An upright wall for the boxes that carry a router's gantry. Each box has two, one near each end, and at the end of travel a buffer strikes the wall.

- It stands out from the outer face of an upright steel plate (datum), under a steel top whose underside is 243 mm above the lower edge of the box's ends. Heights are from that edge, where the wall stops; the plate tapers on for 85 mm below it. All of this is welded.
- The gantry's foot on the top reaches 74.8 mm out from the datum and should be supported that far.
- A flat cover closes the outer side, held by M6 screws 30 and 225 mm above the lower edge.
- The buffer is 30 mm across, and its axis is 21.8 mm from the datum and 199 mm above the lower edge. It pushes with 8 kN, square to the wall.
- 80 a year, all alike.

A buffer's blow and two cover screws set the thickness; the foot above sets the width. Flat bar of 76.2 × 12.7 mm in S235 does both, sawn to 243 mm.

The buffer strikes close to the weld along the plate. The moment there is 8,000 × 21.8 = 174 N m. If it spreads over 30 + 2 × 21.8 = 74 mm of height, the stress is 174,000 / (74 × 12.7² / 6) = 88 MPa. The weld to the top, 44 mm above the buffer's axis, helps further.

The cover's M6 threads go into the outer edge, where 12.7 mm leaves 3.35 mm of steel on each side of the thread. They are blind, 12 mm deep, and drilled after welding, so that heat doesn't pull them out of line. At 76.2 mm the wall reaches just past the edge of the foot.

The model, in CadQuery:

```python
"""Box web."""

import cadquery as cq

PITCH = 1
BOX_TOP = 738
BOX_KNEE = 470
BOX_TOP_T = 25
WEB_W = 76.2
WEB_T = 12.7
BOX_CEILING = BOX_TOP - BOX_TOP_T
COVER_SCREW_Z = (500, 695)
SCREW = 6
THREAD = 12

WEB_HOLES = [(0, z - BOX_KNEE) for z in COVER_SCREW_Z]

# Blind tapped holes, drilled three pitches deeper than their thread.
result = (
    cq.Workplane("XY")
    .box(WEB_W, WEB_T, BOX_CEILING - BOX_KNEE, centered=(False, True, False))
    .copyWorkplane(cq.Workplane("YZ", origin=(WEB_W, 0, 0)))
    .pushPoints(WEB_HOLES)
    .hole(SCREW, THREAD)
    .pushPoints(WEB_HOLES)
    .hole(SCREW - PITCH, THREAD + 3 * PITCH)
)
```
